Through a small hatch in a drone battery's case, a fitter bolts two power bars and changes the fuse. The hatch needs a removable lid that keeps water out.

- Opening: 68 mm wide, 56 high, corners rounded to 12 mm, in a flat aluminium wall 2.8 mm thick.
- Room round it: 84 mm between two upright ribs, centred on the opening; 39 mm below its middle and 39 above.
- Seal: closed-cell foam, 2 mm thick, pressed to 1.4.
- M3 x 6 button screws thread into the wall and must not reach far inside, where live parts are.
- It is opened only in the workshop, perhaps once a year.
- Outdoors, hosed down, splashed with spray chemicals.
- 200 a year.

A flat plate is enough, provided it stays flat between its screws. I laser-cut it from 5052-H32, which resists corrosion well, and anodise it.

The size is 82 x 72 mm. That leaves 1 mm to each rib and a sealing band 7 mm wide at the sides and 8 above and below. Four screws sit in the corners, 72 x 62 mm apart, where the opening's large radius leaves the band widest, so their 3.4 mm holes leave an unbroken ring of foam round the opening. The foam does not stop water that creeps under a screw's head and along its thread, which goes right through the wall. The screws are therefore set in fresh sealant each time the cover goes on.

Thickness is a balance. The plate must press the foam evenly over 72 mm between screws, and the 6 mm screws must still hold. At 2 mm, plate and pressed foam take 3.4 mm and leave 2.6 for the thread: almost the full wall, with nothing standing out inside.

The outer corners are rounded to 5 mm, so that they do not catch hands or cloths.

The part in OpenSCAD (millimetres):

```openscad
// Hatch cover.

$fn = 96;

eps = 0.01;

clear_3 = 3.4;
hatch_cover = [82, 72, 2];
hatch_round = 5;
hatch_screws = [for (x = [36, -36], y = [31, -31]) [x, y]];

thick = hatch_cover[2];

module rounded_rectangle(size, r) {
    offset(r)
        square([size[0] - 2 * r, size[1] - 2 * r], center = true);
}

// Holes sunk from the plane z = 0 down into the material.
module holes(d, points, depth) {
    for (p = points)
        translate([p[0], p[1], -depth - eps])
            cylinder(d = d, h = depth + 2 * eps);
}

difference() {
    linear_extrude(thick)
        rounded_rectangle(hatch_cover, hatch_round);
    translate([0, 0, thick])
        holes(clear_3, hatch_screws, thick);
}
```
